Design the terminal that joins a house's supply wire to a meter contact: 125 A, 400,000 a year. Datum is the contact's M5 screw and the insulator's top face.

The contact's foot, 12.6 x 20, bolts on top. It has 2.6 pegs at ±7.7 along its length and sits at 45 degrees to the terminal, one way or the other. The insulator has a cross groove 3.3 wide and 2.3 deep, 9 from the screw, and low ribs 23.6 apart. It ends 17 from the screw, and beyond that there's room below.

The wire, 3.7 to 10.6 bare and up to 13.5 insulated, is laid in from the front. A sliding nut 2.5 thick then closes over it. One edge reaches 7.5 from the wire screw's axis. The other hooks under with a 2.5 gap that ends 11.65 from the axis; its return spans 8.9 to 14.15. Its 10.5 collar ends 4 below its top. The screw pushes 5.5 kN with 5.6 N m.

Every feature that holds the nut runs straight along the wire, so the lug is a 23 mm slice of 6061-T6 extrusion, drilled and tinned. Copper would be smaller but dearer.

The channel is 11.2 wide. Its floor lies 16.5 below the nut's top, which leaves 12.5 under the collar for an insulated wire: with its bare end on the floor, the thickest tops out at 10.6/2 + 13.5/2 = 12.05. It hangs beyond the insulator's end, which keeps the terminal low. Walls of 3 and a floor of 6 carry the 5.5 kN. A 4 mm lip holds the nut's flat edge down and a bead 2.1 thick fills its hook, so the screw can't spread the walls.

The tail is 4 thick. Through the peg holes it keeps 17.2 x 4 = 69 mm², or 1.8 A/mm². A 3 x 2 rib below keys it to the insulator against the screw's torque. Four peg holes, where the contact uses two, let one lug suit either hand.

The model, in FreeCAD:

```python
"""Lug."""

import math

import FreeCAD as App
import Part
from FreeCAD import Vector

PEG_HOLE = 2.9
SPLAY = 45
CLEAR_D = 5.5
KEY, KEY_X = (3, 2), 9  # a rib under the lug, in a groove of the insulator, takes the wire screw's torque
LUG_W = 23  # cut length of the extrusion
TAIL, TAIL_T, RAMP_X, HUMP_X, WIRE_X = 8, 4, 12, 14.5, 26.5
CHANNEL_W, CHANNEL_R, CHANNEL_H = 11.2, 4, 16.5  # 8 to 2/0 AWG; heights from the nut's top
CHANNEL_WALL, CHANNEL_FLOOR = 3, 6  # for 5.5 kN, the wire screw's push at 5.6 N m
NUT_Z, LIP_T, GROOVE_X, PLAY = 9.7, 4, 7.8, 0.3
PEG_R = 7.7
NUT_T = 2.5
HOOK_X = 10.4
HOOK_R = 1.25
GROOVE, BEAD_T, BEAD_X = NUT_T + 0.4, 2 * HOOK_R - 0.4, HOOK_X + HOOK_R - PLAY


def bar(x, z, width, height):
    """Box as long as the lug is wide, with its low corner at x, z."""
    return Part.makeBox(width, LUG_W, height, Vector(x, -LUG_W / 2, z))


def long_edges(shape):
    """Edges that run the whole width of the lug."""
    return [e for e in shape.Edges if abs(e.Length - LUG_W) < 1e-4]


def channel():
    """Lay-in wire channel about the top of its nut: groove at -x, bead for the hook at +x."""
    inside, outside = CHANNEL_W / 2, CHANNEL_W / 2 + CHANNEL_WALL
    bottom = -CHANNEL_H - CHANNEL_FLOOR
    body = bar(-outside, bottom, 2 * outside, -GROOVE - bottom)
    body = body.makeFillet(CHANNEL_R + CHANNEL_WALL,
                           [e for e in long_edges(body) if e.CenterOfMass.z < -CHANNEL_H])
    bead = bar(inside, -GROOVE - BEAD_T, BEAD_X - inside, BEAD_T)
    bead = bead.makeFillet(0.9, long_edges(bead))
    slot = bar(-inside, -CHANNEL_H, CHANNEL_W, 2 * CHANNEL_H)
    slot = slot.makeFillet(CHANNEL_R, long_edges(slot))
    return body.fuse(bead).cut(slot)


def lug_body():
    groove, wall = WIRE_X - GROOVE_X, WIRE_X - CHANNEL_W / 2
    points = [(-TAIL, 0), (groove, 0), (groove, NUT_Z), (wall, NUT_Z),
              (wall, NUT_Z + LIP_T), (HUMP_X, NUT_Z + LIP_T), (RAMP_X, TAIL_T), (-TAIL, TAIL_T)]
    outline = Part.makePolygon([Vector(x, -LUG_W / 2, z) for x, z in points + points[:1]])
    body = Part.Face(outline).extrude(Vector(0, LUG_W, 0))
    body = body.makeFillet(0.8, [e for e in long_edges(body) if e.CenterOfMass.z > NUT_Z + LIP_T / 2])
    key = bar(KEY_X - KEY[0] / 2, -KEY[1], *KEY)
    return body.multiFuse([channel().translated(Vector(WIRE_X, 0, NUT_Z)), key]).removeSplitter()


holes = [Part.makeCylinder(CLEAR_D / 2, TAIL_T + 2, Vector(0, 0, -1))]
for i in range(4):  # the contact's pegs take one pair or the other, so one lug suits either hand
    angle = math.radians(SPLAY + 90 * i)
    holes.append(Part.makeCylinder(PEG_HOLE / 2, TAIL_T + 2,
                                   Vector(PEG_R * math.cos(angle), PEG_R * math.sin(angle), -1)))

result = lug_body().cut(holes)
Part.show(result)
```
